- Plain bearing for a sliding rod in a child's scooter fork.
- Housing: a steel tube with a 15 mm bore and a 2 mm floor that has a 13 mm hole. Datum: the floor's upper face.
- Rod: 10 mm, steel. It moves 13 mm and turns very little.
- The rod's 14 mm head comes to rest on the part's upper end, 22 mm above the datum, with about 70 N of spring force.
- Below the floor a spring seat comes up at full stroke. It leaves a space 14.1 mm across and 2 mm deep under the floor.
- The part goes in from above, before the rod, and must then stay in without tools or glue.
- It runs dry, with some water and grit.
- 200,000 a year.

Acetal slides on steel without grease and springs back after a snap, so the bush is one acetal moulding.

It is 14.9 mm outside with a 10.3 mm bore. The 22 mm length is more than twice the rod's diameter, which keeps the rod from tilting and binding.

Below the shoulder a neck passes the floor and ends in a barb 13.8 mm across. To enter the 13 mm hole the barb must lose about 2.5 mm of circumference, so a slit 2.8 mm wide runs the whole length. Once the rod is in, the bore can close by only 0.3 mm, and the barb can no longer come out.

The barb's tip ends 1.7 mm under the floor, inside the space left there.

The mould's halves meet in a plane through the axis and open across it, in line with the slit, so the outside needs no draft; two pins form the bore. A flat 0.5 mm deep keeps the gate's scar off the housing.

The model, in CadQuery:

```python
"""Guide bush. A slit bush: it closes to let its barb through the guide's floor, and the rod then keeps it open."""

import cadquery as cq

GUIDE_BORE = 15
GUIDE_HOLE = 13
GUIDE_T = 2
BUSH_L = 22
ROD_D = 10
BUSH_D = GUIDE_BORE - 0.1
BUSH_BORE = ROD_D + 0.3
BUSH_SLIT = 2.8
BUSH_BARB = 0.4
GATE_SINK = 0.5  # a flat along the bush keeps the gate's scar off the guide's bore


def turned(*corners):
    """A round piece from its half section (r, z)."""
    return cq.Workplane("XZ").polyline(corners).close().revolve(360, (0, 0), (0, 1))


neck, under = GUIDE_HOLE / 2 - 0.1, -GUIDE_T - 0.3
bush = turned((BUSH_BORE / 2, under - 1.4), (neck - 0.3, under - 1.4), (GUIDE_HOLE / 2 + BUSH_BARB, under - 0.3),
              (GUIDE_HOLE / 2 + BUSH_BARB, under), (neck, under), (neck, 0), (BUSH_D / 2, 0), (BUSH_D / 2, BUSH_L), (BUSH_BORE / 2, BUSH_L))
slit = cq.Workplane("XY").box(BUSH_SLIT, BUSH_D, 3 * BUSH_L, centered=(True, False, True))
gate_flat = cq.Workplane("XY").box(2 * GATE_SINK, BUSH_D, BUSH_L).translate((BUSH_D / 2, 0, BUSH_L / 2))

result = bush.cut(slit).cut(gate_flat)
```
